Rain falls straight onto the keys of this garden robot, so one part has to be keys, lamp windows and seal together. Take the top of the circuit board as z 0 and its middle as the origin. Above it lies a roof, from z 1.6 to 4.6, with a window of 35 × 83 mm and 4 mm corners; the board is drawn up against bosses, which fixes that gap.

Four push switches stand at x -6, y ±10 and ±30, and their buttons end just under z 5.3. Three lamps, up to 1.5 high, are at x 12, y 0 and ±14. An outer panel, with its face about 17.5 up, has 13.4 mm holes over the keys and 5 mm holes over the lamps. Screw bosses begin 22.9 mm either side of the middle in x. 30,000 are needed each year.

Separate keys would need separate seals, so I press the whole thing as one skin of clear silicone, which also carries the lamps' light.

The field fills the window and ends flush with the roof, so water runs off. Round it a rim 4 mm wide lies between board and roof. A solid rim would need a high force, so the rim is a 0.7 mm web with a thin lip, 2.4 high in all. The 1.6 gap folds it by 0.8. The lip leans inward, toward the water.

Each key is 12 mm across and stands about 0.8 above the panel. It hangs on a cone about 0.6 thick that folds when pressed, and a stem under it ends at z 5.3, over the switch. The hollow round the stem ends at z 7.6, with a radius of 6.2 at its outer edge, which leaves 0.6 between its top corner and the foot of the key too. If it ran up to z 8.0, with a radius of 5.9, the cone would join the key by a neck of only 0.22 mm, where presses can tear it and let the rain in. A shallow groove joins the hollows under the keys, so that trapped air can move to the next one. The lamp windows are 3.8 mm posts that rise to the panel's face, with recesses below for the lamps.

The model, in CadQuery:

```python
"""Key mat. One unbroken skin that closes the window in the roof; its field is flush with the roof, so that rain runs off. The lip is drawn free.
The top of the circuit board lies at z 222 here, and its middle at x 72, y 0."""

import math
import cadquery as cq

DRAFT = 0.6  # ribs, bosses and bores
ARCH_X = (-110, 400)
HUMP, HUMP_FALL = (228, 242, 264, 157), 0.0005
KEY_X, KEY_YS, KEY_D = 66, (-30, -10, 10, 30), 12
LAMP_X, LAMP_YS, LAMP_D = 84, (-14, 0, 14), 4
KEY_BOARD_X = 72
KEY_BOARD_Z = 220.4
KEY_FIELD, MAT_RIM, MAT_GAP = (35, 83), 4, 1.6  # window in the roof, the mat's rim round it, and the room for that rim
LIP_WEB, LIP_H, LIP_ROOT, LIP_TIP, LIP_LEAN = 0.7, 2.4, 1.4, 0.6, 0.8
PCB = 1.6
TUB_WALL = 3
KEY_ROOF_Z = KEY_BOARD_Z + PCB + MAT_GAP + TUB_WALL


def tan(degrees):
    return math.tan(math.radians(degrees))


def field(grow):
    """The window's outline, moved outward by grow."""
    length, width = KEY_FIELD
    return cq.Sketch().rect(length + 2 * grow, width + 2 * grow).vertices().fillet(4 + grow)


def tapered(z0, grow0, z1, grow1):
    """The window's outline, grown by grow0 at z0 and by grow1 at z1."""
    return (
        cq.Workplane("XY", origin=(KEY_BOARD_X, 0, z0))
        .placeSketch(field(grow0), field(grow1).moved(cq.Location(cq.Vector(0, 0, z1 - z0))))
        .loft(ruled=True)
    )


def turned(profile, x, y):
    """A profile (radius, z) revolved about the upright axis through x, y."""
    return cq.Workplane("XZ", origin=(x, y, 0)).polyline(profile).close().revolve(360, (0, 0), (0, 1))


def pin(d, root, tip, x, y, draft=DRAFT):
    """A boss or core pin that is d across at its tip and grows toward its root."""
    return turned([(0, root), (d / 2 + abs(tip - root) * tan(draft), root), (d / 2, tip), (0, tip)], x, y)


def sealing_lip(z, middle, way):
    """A lip along the window's outline that is moved out by middle, on a web that lies at z. It leans toward the water: outward (1) or inward (-1)."""
    def within(side):
        root, tip = middle + side * LIP_ROOT / 2, middle + way * LIP_LEAN + side * LIP_TIP / 2
        return tapered(z + LIP_WEB, root, z + LIP_H, tip)

    return within(1).cut(within(-1))


def arch_z(heights, fall, x, y):
    t = (x - ARCH_X[0]) / (ARCH_X[1] - ARCH_X[0])
    return sum(math.comb(3, k) * t ** k * (1 - t) ** (3 - k) * h for k, h in enumerate(heights)) - fall * y * y


def key_top(x, y):
    return arch_z(HUMP, HUMP_FALL, x, y)


base, web = KEY_BOARD_Z + PCB, KEY_ROOF_Z + 3.6
mat = cq.Workplane("XY", origin=(KEY_BOARD_X, 0, base)).placeSketch(field(MAT_RIM)).extrude(LIP_WEB)
mat = mat.union(tapered(base + LIP_WEB, -0.1, KEY_ROOF_Z, -0.1 - (KEY_ROOF_Z - base - LIP_WEB) * tan(1)))
mat = mat.union(sealing_lip(base, MAT_RIM - 1.2, -1))

for y in KEY_YS:
    top, r = key_top(KEY_X, y) + 0.8, KEY_D / 2
    key = turned(
        [(0, base + 1), (r + 3.5, base + 1), (r + 3.5, KEY_ROOF_Z), (r + 0.6, web), (r, web), (r - 0.1, top), (0, top)],
        KEY_X, y,
    ).faces(">Z").edges().fillet(1)
    hollow = turned(
        [(0, base - 1), (r + 2.8, base - 1), (r + 2.7, KEY_ROOF_Z), (r + 0.2, web - 0.6), (3, web - 0.6), (2.5, base + 5.3), (0, base + 5.3)],
        KEY_X, y,
    )  # leaves a web that folds, as thick where it joins the key
    mat = mat.union(key).cut(hollow)

# air way between the keys
mat = mat.cut(
    cq.Workplane("XY", origin=(KEY_X, (KEY_YS[0] + KEY_YS[-1]) / 2, base - 1))
    .box(2, KEY_YS[-1] - KEY_YS[0], 1.6, centered=(True, True, False))
)

for y in LAMP_YS:
    mat = mat.union(pin(LAMP_D - 0.2, KEY_ROOF_Z - 1, key_top(LAMP_X, y), LAMP_X, y))
    mat = mat.cut(pin(5, base - 1, base + 1.6, LAMP_X, y, 3))

result = mat
```
